The upper back of a hotel robot needs a removable cover that also carries its emergency stop. Seen from behind, the half width and depth of its surface are 132 and 103 mm at 1,070 mm above the floor, 153 and 91 at 1,150, and 149 and 78 at 1,180. A collar begins at 1,196.4. A trim band below has its upper edge at 952 in the middle and about 990 at the sides. Its flange reaches 9 mm further up behind this cover, and its back half comes off together with the cover below, which has two screws of its own. The front cover meets it in the shoulder plane. The shoulder rings bulge towards it, rounded to a 159 mm radius about lines 304 mm out at 1,150. Behind it are two speakers, 84 mm either side at 1,062, and an M4 insert at each side at 1,090, set 18 mm behind the joint. It takes a 22 mm stop button, struck with about 100 N, and a 16 mm power button, both at 1,135. 100 a year.

I form it from ABS with a 3 mm wall, which suits 100 large curved covers a year, then trim and paint it. The sides have 2.5 degrees of draft towards the open edge so that it leaves the plug.

The edges stand 0.4 mm back from the joint plane and from the trim, and the shoulder cut-outs of 160 mm radius clear the rings by 1 mm.

Its lower edge is bonded to the trim, and two screws hold it. Their holes are 5 mm for M4, so the cover can shift half a millimetre until its seams lie flush.

The buttons sit about 57 mm either side of the middle, square to the surface, in holes of 22.5 and 16.5 mm. Kept apart like this, a hand that strikes the stop does not land on the power button.

For sound, each side has fifteen 5 mm holes on a 9 mm pitch, three across and five high. They are cut straight from behind with the outline, and leave 4 mm of plastic between them.

The model, in CadQuery:

```python
"""Chest back."""

import math

import cadquery as cq

WALL = 3
SEAM = 0.4
DRAFT = 2.5
FIGURE = (
    (120, 0, 245, 245, 245, 2), (160, 0, 232, 232, 232, 2), (213, 0, 208, 208, 208, 2), (275, 0, 180, 180, 180, 2),
    (336, 0, 151, 151, 151, 2), (397, 0, 122, 122, 122, 2), (458, 0, 99, 99, 99, 2), (500, 0, 92, 92, 92, 2),
    (540, 0, 90, 90, 90, 2), (580, 0, 94, 91, 91, 2), (642, 0, 105, 96, 96, 2), (703, 0, 118, 102, 102, 2),
    (764, 0, 128, 107, 107, 2), (820, 0, 134, 109, 109, 2), (866, 0, 126, 104, 104, 2), (912, 0, 113, 97, 97, 2),
    (950, 0, 111, 96, 96, 2), (990, 0, 113, 99, 99, 2), (1030, 0, 121, 102, 102, 2.1), (1070, 0, 132, 103, 103, 2.3),
    (1110, 0, 145, 100, 100, 2.4), (1150, 0, 153, 96, 91, 2.5), (1180, 0, 149, 92, 78, 2.6), (1200, 0, 130, 89, 65, 2.8),
    (1224, 0, 98, 84, 50, 3.2),
)
CHEST_LINE = ((0, 945), (50, 949), (83, 960), (105, 976), (120, 990), (160, 1008), (280, 1012))
TRIM_WIDTH = 14
CHEST_TOP = 1196
CHEST_BLOCK_Z = 1090
SHELL_SCREW_Y = 18
SHELL_HOLE = 5
STOP_Z, STOP_TURN, POWER_TURN = 1135, 68, 112  # stop and power buttons on the back
STOP_D, POWER_D = 22.5, 16.5
SPEAKER_X, SPEAKER_Z = 84, 1062
GRILLE = [(sx * (SPEAKER_X - 6) + i * 9, SPEAKER_Z + k * 9) for sx in (1, -1) for i in (-1, 0, 1) for k in (-2, -1, 0, 1, 2)]
GRILLE_D = 5
SHOULDER_NOTCH_X, SHOULDER_NOTCH_R = 304, 160  # under the shoulder cups
SHOULDER_Z = 1150
TRIM_GAP = TRIM_WIDTH / 2 + SEAM


def along(rows, z):
    """Half width, depth of the back and exponent at height z, on curves that never overshoot. Radii run by their squares, so that ends close round."""
    def value(i, j):
        return rows[i][j] ** (2 if j <= 4 else 1)

    def rate(i, j):
        return (value(i + 1, j) - value(i, j)) / (rows[i + 1][0] - rows[i][0])

    def slope(i, j):
        p, q = rate(max(i - 1, 0), j), rate(min(i, len(rows) - 2), j)
        return 2 * p * q / (p + q) if p * q > 0 else 0

    k = min(max(sum(r[0] <= z for r in rows) - 1, 0), len(rows) - 2)
    h = rows[k + 1][0] - rows[k][0]
    t = (z - rows[k][0]) / h
    half, back, n = (
        (1 + 2 * t) * (1 - t) ** 2 * value(k, j) + t * (1 - t) ** 2 * h * slope(k, j)
        + t * t * (3 - 2 * t) * value(k + 1, j) + t * t * (t - 1) * h * slope(k + 1, j)
        for j in (2, 4, 5)
    )
    return math.sqrt(max(half, 0)), math.sqrt(max(back, 0)), n


def row(rows, z, wall):
    """The row of the surface that lies wall under the skin."""
    near = [
        (along(rows, z + wall * math.cos(k * math.pi / 30)), wall * math.sin(k * math.pi / 30))
        for k in range(31 if wall else 1)
    ]
    half, back = (min(r[j] - d for r, d in near) for j in (0, 1))
    return half, back, along(rows, z + wall / 2)[2]


def skin_point(rows, z, turn, wall=0):
    """The point at height z, turn degrees round from +X over the back."""
    half, deep, n = row(rows, z, wall)
    c, s = math.cos(math.radians(turn)), math.sin(math.radians(turn))
    full = (abs(c) ** n + abs(s) ** n) ** (-1 / n)
    lean = deep * math.tan(math.radians(DRAFT))
    return cq.Vector((half - lean * s) * c * full, deep * s * full, z)


def on_skin(rows, z, turn):
    """The plane that touches the skin there, its z pointing out and its y up."""
    rise = skin_point(rows, z + 0.5, turn) - skin_point(rows, z - 0.5, turn)
    run = skin_point(rows, z, turn + 0.5) - skin_point(rows, z, turn - 0.5)
    return cq.Plane(skin_point(rows, z, turn), run, run.cross(rise))


def outline(rows, z, wall=0, past=0):
    """The back half of the section at height z, which may run on past the parting."""
    points = [skin_point(rows, z, 15 * k, wall) for k in range(13)]
    ways = [(skin_point(rows, z, a + 0.1, wall) - skin_point(rows, z, a, wall)) * 150 for a in (0, 179.9)]
    curve = cq.Edge.makeSpline(points, tangents=ways, parameters=list(range(13)), scale=False)
    on = [points[-1] + cq.Vector(-past / 20, -past, 0), points[0] + cq.Vector(past / 20, -past, 0)] if past else []
    corners = [points[-1], *on, points[0]]
    return cq.Wire.assembleEdges([curve] + [cq.Edge.makeLine(a, b) for a, b in zip(corners, corners[1:])])


def skin(rows, low, high, wall=0, past=0):
    """The solid between two heights, lofted through sections at even steps along its flank."""
    heights = [low + (high - low) * k / 600 for k in range(601)]
    flank = [(z, along(rows, z)[0]) for z in heights]
    run = [0]
    for a, b in zip(flank, flank[1:]):
        run.append(run[-1] + math.hypot(b[0] - a[0], b[1] - a[1]))
    count = min(max(round(run[-1] / 9), 5), 30)
    inner = []
    for k in range(1, count):
        s = run[-1] * k / count
        i = sum(r <= s for r in run) - 1
        inner.append(heights[i] + (heights[i + 1] - heights[i]) * (s - run[i]) / (run[i + 1] - run[i]))
    return cq.Workplane(obj=cq.Solid.makeLoft([outline(rows, z, wall, past) for z in (low, *inner, high)]))


# The shell between its seams, with its openings, as seen from the front
front_view = cq.Workplane("XZ", origin=(0, SEAM, 0))
seam = [(-x, z + TRIM_GAP) for x, z in CHEST_LINE[:0:-1]] + [(x, z + TRIM_GAP) for x, z in CHEST_LINE]
kept = (
    front_view
    .spline(seam)
    .lineTo(280, CHEST_TOP - SEAM)
    .lineTo(-280, CHEST_TOP - SEAM)
    .close()
    .extrude(-300)
)
notches = (
    front_view
    .pushPoints([(SHOULDER_NOTCH_X, SHOULDER_Z), (-SHOULDER_NOTCH_X, SHOULDER_Z)])
    .circle(SHOULDER_NOTCH_R)
    .extrude(-300, combine=False)
)
grille = (
    cq.Workplane("XZ", origin=(0, SEAM, 0))
    .pushPoints(GRILLE)
    .circle(GRILLE_D / 2)
    .extrude(-300)
)
kept = kept.cut(notches).cut(grille)

low, high = 940, 1208
shell = skin(FIGURE, low, high).cut(skin(FIGURE, low - 1, high + 1, WALL, 1)).intersect(kept)

# Shell screws and buttons, square to the skin
screw_turn = math.degrees(math.asin(SHELL_SCREW_Y / along(FIGURE, CHEST_BLOCK_Z)[1]))
for d, z, turn in (
    (SHELL_HOLE, CHEST_BLOCK_Z, screw_turn),
    (SHELL_HOLE, CHEST_BLOCK_Z, 180 - screw_turn),
    (STOP_D, STOP_Z, STOP_TURN),
    (POWER_D, STOP_Z, POWER_TURN),
):
    shell = shell.cut(cq.Workplane(on_skin(FIGURE, z, turn)).workplane(offset=1).circle(d / 2).extrude(-8))

result = shell
```
